This is the roof of a hexacopter's centre box, 68 mm above its floor plate. Datum: the centre, x along arm 1, arms every 60°. 150 a year.
- Each arm has two clamps, 131 and 191 mm out, with M4 screws 15 mm either side of its axis. Their pinch screws, 29 mm to the anticlockwise side, and a clocking screw (head 5.7 mm) on the axis at 191 are turned from above.
- Midway between arms stand 1.5 mm webs, centred 166.25 mm out, each with three 16 mm tabs 48 mm apart.
- M4 screws: legs (±110.6, ±56), masts (±106, 40). M3: 178 mm out at 30, 150, 210 and 330°, and (±22, ±98).
- Six 44 V plugs, 52 mm out, are worked by hand from above.
- An arm lifts its outer clamp with 1.1 kN and presses its inner one down with 1.0, shared with the floor.
- The canopy leaves 195 mm between arms, 230 at them.
- Salty dust may get in.

The plate must tie arms, webs and legs together and still let a hand reach the plugs. Phenolic laminate, 2.5 mm thick, insulates beside 44 V and does not corrode in salt. It is routed flat in one setting, which also places all the holes to each other.

The outline is a hexagon with its corners cut off, 374 mm across the sides between arms and 408 mm across the arms, so material remains outside the outer clamp screws. A hexagonal opening of 164 mm bares the plugs and leaves a closed ring for the loads.

Holes for the clamp and leg screws are 4.2 mm, a close fit, because those screws carry shear. The pinch screws get 4.5 mm holes that pass only a key; the clocking screws get 7 mm, which passes their heads. The tab slots are 0.1 mm over size and relieved at the corners, so that the tabs' ends bear. Two 42 mm windows lie fore and aft.

The part in build123d (millimetres):

```python
"""Top plate. Its underside lies on z = 0."""

import math
from build123d import *

ARMS = 6
ARM_PITCH = 360 / ARMS
ARM_Z = 960  # arm axes over the ground
CLEAR = {3: 3.4, 4: 4.5, 5: 5.5}
CLOSE_HOLE = 4.2  # for the M4 screws that carry shear
PLATE_T = 2.5
BAY_H = 68  # between the plates
TOP_FLAT, TOP_LOBE, OPENING_FLAT = 187, 204, 82
TOP_WINDOW_Y, TOP_WINDOW_D = 135, 42
CLAMP_STATIONS = (131, 191)
CLAMP_SCREW_Y = 15
CLAMP_PINCH_Y = 29
WEB_R = 165.5
WEB_T = 1.5
TABS = (-48, 0, 48)
TAB_L = 16
TAB_PLAY = 0.1
SIDE_PANELS = (30, 150, 210, 330)
SPACER_R = 178
DECK_SCREWS = [(x, y) for x in (-22, 22) for y in (-98, 98)]
KEY_HOLE = 7  # passes the head of a clocking screw
MAST_X = 106
MAST_Y = 40
LEG_SPLAY = 13
LEG_Y = 56
SKID_X = 335
FOAM_D = 44
SKID_Z = FOAM_D / 2
LEG_END = (ARM_Z + BAY_H / 2 - SKID_Z) / math.cos(math.radians(LEG_SPLAY))  # it runs on through the bay to the top plate


def polar(radius, degrees):
    return radius * math.cos(math.radians(degrees)), radius * math.sin(math.radians(degrees))


def on_arm(k, along, across):
    point = Vector(along, across).rotate(Axis.Z, ARM_PITCH * k)
    return point.X, point.Y


CLAMP_SCREWS = [on_arm(k, r, y) for k in range(ARMS) for r in CLAMP_STATIONS for y in (-CLAMP_SCREW_Y, CLAMP_SCREW_Y)]
SPACERS = [polar(SPACER_R, a) for a in SIDE_PANELS] + DECK_SCREWS
MASTS = [(MAST_X, MAST_Y), (-MAST_X, MAST_Y)]
LEG_HEADS = [(sx * (SKID_X - LEG_END * math.sin(math.radians(LEG_SPLAY))), sy * LEG_Y) for sx in (1, -1) for sy in (-1, 1)]
PINCH_SCREWS = [on_arm(k, r, CLAMP_PINCH_Y) for k in range(ARMS) for r in CLAMP_STATIONS]  # a key reaches them through the top plate
CLOCKING_SCREWS = [on_arm(k, CLAMP_STATIONS[1], 0) for k in range(ARMS)]
TOP_HOLES = {CLOSE_HOLE: CLAMP_SCREWS + LEG_HEADS, CLEAR[4]: PINCH_SCREWS + MASTS, CLEAR[3]: SPACERS, KEY_HOLE: CLOCKING_SCREWS}
WEBS = [Rot(0, 0, ARM_PITCH * k) * Pos(0, -WEB_R - WEB_T / 2, 0) for k in range(ARMS)]  # the first is the nose's


def tab_slots():
    """The slots for the webs' tabs, relieved at the corners so that the tabs' ends bear."""
    length, width = TAB_L + TAB_PLAY, WEB_T + TAB_PLAY
    with BuildSketch() as slots:
        with Locations(*[web * Pos(x, 0) for web in WEBS for x in TABS]):
            Rectangle(length, width)
            with GridLocations(length - width, 0, 2, 1):
                SlotCenterToCenter(width, width, rotation=90)
    return slots.sketch


with BuildPart() as plate:
    with BuildSketch() as plan:
        RegularPolygon(TOP_FLAT, ARMS, major_radius=False)
        RegularPolygon(TOP_LOBE, ARMS, major_radius=False, rotation=ARM_PITCH / 2, mode=Mode.INTERSECT)
        fillet(plan.vertices(), 12)
        with BuildSketch(mode=Mode.SUBTRACT) as opening:  # the arm leads are plugged in through it
            RegularPolygon(OPENING_FLAT, ARMS, major_radius=False)
            fillet(opening.vertices(), 15)
        with Locations((0, TOP_WINDOW_Y), (0, -TOP_WINDOW_Y)):
            Circle(TOP_WINDOW_D / 2, mode=Mode.SUBTRACT)
        add(tab_slots(), mode=Mode.SUBTRACT)
        for d, places in TOP_HOLES.items():
            with Locations(*places):
                Circle(d / 2, mode=Mode.SUBTRACT)
    extrude(amount=PLATE_T)

result = plate.part
```
